On top of a small quadcopter's equipment pod we need a plate that carries the battery, holds the video transmitter beneath it and covers the camera. Datum: aircraft centre, nose towards -y.

It lies on four M2 posts, 3.5 mm across, at (±7.75, -20.3) and (±21, 8.3). The transmitter hangs below on M2 screws, on a 25.5 or 20 mm square round the centre; the larger square uses screw heads 3.8 mm across and 1 mm high. The battery, 24 mm wide and 21 mm high, lies along y on top. A strap, 10 mm wide and 0.5 mm thick, ties it down at y = 0, running across in x.

The level camera's body is 20 mm wide and ends at y = -53.8. Screws at (±20.6, ±15), with 3.8 mm heads, must stay reachable from above. Battery and video equipment load the plate with 2 N at full thrust. 300 a year; keep it light.

Everything here is holes and outline, so I rout it from 1.5 mm phenolic laminate.

The strap needs something to pull on. Two windows leave a spine in the middle, and a slot splits the spine into two legs 3 mm wide. If the full 2 N bears on them over the 22 mm length of the windows, each leg sees 5.5 N mm on about 1.1 mm³, or 5 MPa.

The heads on the 25.5 mm square sit in recesses 0.6 mm deep, so they stand only 0.4 mm proud under the battery, and 0.9 mm of plate remains below them. The 20 mm square has plain holes.

A nose reaches to y = -54.8, in the middle 1 mm beyond the camera's body, and joins the rest by a narrow neck; both have windows to save weight. The rear edges run slantwise past the outer screws, leaving 2.4 mm from their axes, enough for the heads to pass. Window corners have radii of at least 1.05 mm, so a 2 mm cutter reaches them all.

CAD program (build123d, mm):

```python
"""Top plate."""

from build123d import *

FRONT_POST, REAR_POST = (7.75, -20.3), (21, 8.3)  # the pod's posts
STACK, SMALL_STACK = 25.5, 20  # standard hole squares of whoop boards and video transmitters
M2_CLEAR = 2.1
PLATE_T = 1.5
EDGE_BREAK = 0.25
TOP_OUTLINE = [(5, -54.8, 20), (13.4, -53.2, 3.6), (11.6, -46.6, 3), (7.8, -40.4, 12), (7.8, -24.4, 3), (10.7, -21.6, 2), (10.9, -17, 2),
               (15, -15.6, 2.5), (18.6, -9.8, 5), (24.6, 9.6, 3), (9.6, 19, 4)]
NOSE_WINDOW = [(7.8, -50, 3), (4, -39.4, 1.6)]
NECK_WINDOW = [(4.7, -34.6, 1.6), (4.7, -24.6, 3)]
SPINE_SLOT = [(2.8, -16.6, 1.2), (2.8, 11.5, 1.2)]
STRAP_WINDOW = [(5.8, -11, 1.05), (8, -11, 1.05), (8, -7.7, 1.6), (13.4, -8.2, 1.6), (17.9, 5.6, 1.5), (13.6, 8.2, 1.5), (8, 7.7, 1.6), (8, 11, 1.05), (5.8, 11, 1.05)]
RECESS_D, RECESS = 4.4, 0.6  # for the heads of the video transmitter's screws


def pair(p):
    return [(p[0], p[1]), (-p[0], p[1])]


def four(p):
    return pair(p) + pair((p[0], -p[1]))


def both_sides(half):
    return half + [(-x, y, r) for x, y, r in reversed(half)]


def rounded(corners):
    """A face through corners (x, y, radius)."""
    with BuildSketch(mode=Mode.PRIVATE) as face:
        ring = [c[:2] for c in corners]
        clockwise = sum(a[0] * b[1] - a[1] * b[0] for a, b in zip(ring, ring[1:] + ring[:1])) < 0
        Polygon(*(ring[::-1] if clockwise else ring), align=None)
        for x, y, r in corners:
            if r:
                fillet(face.vertices().sort_by_distance((x, y, 0))[0], r)
    return face.sketch


def top_edges(plate):
    """The edges of the upper face that the chamfer mill breaks: the outline and the windows."""
    face = plate.faces().sort_by(Axis.Z)[-1]
    return [e for w in face.wires() if w.length > 20 for e in w.edges()]


POD_POSTS = pair(FRONT_POST) + pair(REAR_POST)
STACK_HOLES = four((STACK / 2, STACK / 2))

outline = rounded(both_sides(TOP_OUTLINE))
windows = [rounded(both_sides(w)) for w in (NOSE_WINDOW, NECK_WINDOW, SPINE_SLOT)]
windows += [rounded([(side * x, y, r) for x, y, r in STRAP_WINDOW]) for side in (1, -1)]
with BuildPart() as plate:
    extrude(outline, PLATE_T)
    for window in windows:
        extrude(window, PLATE_T, mode=Mode.SUBTRACT)
    chamfer(top_edges(plate.part), EDGE_BREAK)
    with Locations(*POD_POSTS, *four((SMALL_STACK / 2, SMALL_STACK / 2))):
        Hole(M2_CLEAR / 2)
    with Locations(*[(*p, PLATE_T) for p in STACK_HOLES]):
        CounterBoreHole(M2_CLEAR / 2, RECESS_D / 2, RECESS)

result = plate.part
```
